Eyeglasses with a plastic front need a member along the brow that carries both hinges, so that the plastic doesn't. Datum: face of the bridge at mid-width, level with the lens centres.

- It lies in a step 0.6 mm deep, whose floor has a radius of 379.3 mm and is 0.7 mm behind datum at mid-width. The step ends 10.6 mm above datum, and the brow is only 2.5 mm high over the eyes. There, 3.5 mm of acetate (2 GPa) backs it.
- At each side it meets the end of a hinge block, 3 mm wide and 5 high. The block's outer face is 68.7 mm from the middle; its end is 17.2 mm behind and 11.5 above datum, and it slopes down 13° rearward.
- Each block's arm is pushed outward by 1.5 N, 125 mm behind that end, daily and without lasting set.
- No fixings may show from ahead.
- Sweat and rain.
- 6,000 a year.

The load asks for a spring, so I choose hard-rolled 301 stainless strip, with a yield near 1,000 MPa. At 0.7 mm thick, it stands 0.1 mm proud of the rims.

The end piece runs back 8.2 mm from its bend and narrows to the block's 5 mm. With the full lever on that height, the stress is 1.5 × 133 / 0.41 = 490 MPa. Over the eyes the moment is at most 205 N mm. By stiffness the strip takes 44% and the acetate the rest, so the strip sees about 440 MPa.

The piece is blanked along the strip, rolled to the face's curve and bent at both ends. Hard strip cracks in a tight corner, so the inside radius is 2.8 mm, four times the thickness.

The face has no holes: fixings are laser welded behind, which heats only small spots. The lower edge ends 0.2 mm above the step's lower edge, as a level seam. Black lacquer follows the welding.

The part in CadQuery (millimetres):

```python
"""Brow plate."""

from math import asin, cos, sin, sqrt
import cadquery as cq

FACE_R = 380  # curve of the face in plan; straight from top to bottom
RIM_DEPTH = 4.2
CORNER_R = 0.8
EYE_X, EYE_W, EYE_TOP, EYE_BOTTOM = 35, 47.4, 20.8, -21.2
EYE_WAIST, EYE_CROWN = 4, 3.5  # height of the eye's widest line, and X of its highest point
EYE_FULL = (0.85, 1, 0.8, 0.85)  # fullness of its quarters, from the upper outer one over the top; 0.7 is an ellipse
SEAM_Z, SEAM_GAP = 10.6, 0.2  # where the plate ends on the rims
END_X, END_TOP = 66, 17.2
BROW = [(0, 17), (4, 16.7), (7.5, 16.3), (10, 16.8), (14, 18.7), (21, 21.3), (36, 23.4), (54, 21), (END_X, END_TOP)]
KEYHOLE = [(0, 12.3), (3.5, 11.9), (5.6, 10.6), (6, 9.3), (5.7, 8)]
PLATE_T = 0.7  # hard-rolled strip, which springs with the temples
BEND_X, BEND_R = 65.2, 4 * PLATE_T  # hard strip cracks in a tighter corner
END_LENGTH, END_Z = 8.2, 13.3  # end piece, from the bend to the hinge seam
DROP = 13
BLOCK_W = 3
BLOCK_H = 5
INSIDE = BLOCK_W / 2 - PLATE_T  # inner face of the end piece
CROSS = 1  # both pivots are aligned to lean to the wearer's right, so that the right temple folds over the left


def depth(x, below=0):
    """Y of the face at x, or of a layer so far below it."""
    return FACE_R - sqrt((FACE_R - below) ** 2 - x ** 2)


CORNER = cq.Vector(BEND_X, depth(BEND_X, PLATE_T + BEND_R), 0)  # centre of the plate's bend
SWEEP = asin(BEND_X / (FACE_R - PLATE_T - BEND_R))  # of the face, from the bridge to that bend, in radians

temple_frame = (
    cq.Location((CORNER.x + BEND_R - INSIDE, CORNER.y, END_Z))
    * cq.Location((0, 0, 0), (1, 0, 0), -DROP)
    * cq.Location((0, END_LENGTH, 0))
    * cq.Location((0, 0, 0), (0, 1, 0), -CROSS)
)


def quarter(start, corner, end, full):
    """A quarter of the eye: a conic from start to end, drawn towards the corner."""
    points = []
    for i in range(33):
        t = i / 32
        a, b, c = (1 - t) ** 2, 2 * full * t * (1 - t), t ** 2
        x, y = ((a * p + b * q + c * r) / (a + b + c) for p, q, r in zip(start, corner, end))
        points.append(cq.Vector(x, y, 0))
    return cq.Edge.makeSpline(points)


def eye():
    """Points around the panto shape of one opening."""
    x, top, bottom = EYE_W / 2, EYE_TOP, EYE_BOTTOM
    ends = [(x, EYE_WAIST), (EYE_CROWN, top), (-x, EYE_WAIST), (0, bottom)]
    corners = [(x, top), (-x, top), (-x, bottom), (x, bottom)]
    points = []
    for k, full in enumerate(EYE_FULL):
        edge = quarter(ends[k], corners[k], ends[(k + 1) % 4], full)
        points += [(p.x, p.y) for p in edge.positions([i / 8 for i in range(8)])]
    return points


def both_halves(half):
    """Points of a symmetrical curve, from the wearer's right to left."""
    return [(-x, z) for x, z in half[:0:-1]] + half


def behind_face(below):
    """Everything between the legs of the plate, from a layer so far below its face."""
    face_r, bend_r = FACE_R - below, BEND_R + PLATE_T - below
    x, y = face_r * sin(SWEEP), FACE_R - face_r * cos(SWEEP)
    leg_x, leg_end = CORNER.x + bend_r, CORNER.y + 2 * END_LENGTH
    return (
        cq.Workplane("XY")
        .moveTo(-leg_x, leg_end)
        .lineTo(-leg_x, CORNER.y)
        .tangentArcPoint((-x, y), relative=False)
        .threePointArc((0, below), (x, y))
        .tangentArcPoint((leg_x, CORNER.y), relative=False)
        .lineTo(leg_x, leg_end)
        .close()
        .extrude(EYE_W)
    )


hem, turn = SEAM_Z + SEAM_GAP, CORNER.y - 0.8 * BEND_R
top, bottom = ((temple_frame * cq.Location((0, 0, z))).toTuple()[0] for z in (BLOCK_H / 2, -BLOCK_H / 2))
back = 4 * RIM_DEPTH

# the front as seen from ahead, above the seam
opening = (
    cq.Workplane("XZ", origin=(EYE_X, back, 0))
    .spline(eye(), periodic=True, makeWire=True)
    .extrude(5 * RIM_DEPTH)
)
keyhole = (
    cq.Workplane("XZ", origin=(0, back, 0))
    .spline(both_halves(KEYHOLE))
    .close()
    .extrude(5 * RIM_DEPTH)
)
front = (
    cq.Workplane("XZ", origin=(0, back, 0))
    .spline(both_halves(BROW))
    .lineTo(END_X, hem)
    .lineTo(-END_X, hem)
    .close()
    .extrude(5 * RIM_DEPTH)
    .edges("|Y")
    .edges(">Z")
    .fillet(CORNER_R)
    .cut(keyhole)
    .cut(opening)
    .cut(opening.mirror("YZ"))
)

# end piece
end = (
    cq.Workplane("YZ", origin=(END_X - CORNER_R, 0, 0))
    .moveTo(turn, END_TOP)
    .sagittaArc((top[1], top[2]), -0.4)
    .lineTo(bottom[1], bottom[2])
    .lineTo(turn, hem)
    .lineTo(0, hem)
    .lineTo(0, END_TOP)
    .close()
    .extrude(2 * BLOCK_W)
)
blank = front.union(end).union(end.mirror("YZ"))

plate = behind_face(0).cut(behind_face(PLATE_T)).intersect(blank)

result = plate
```
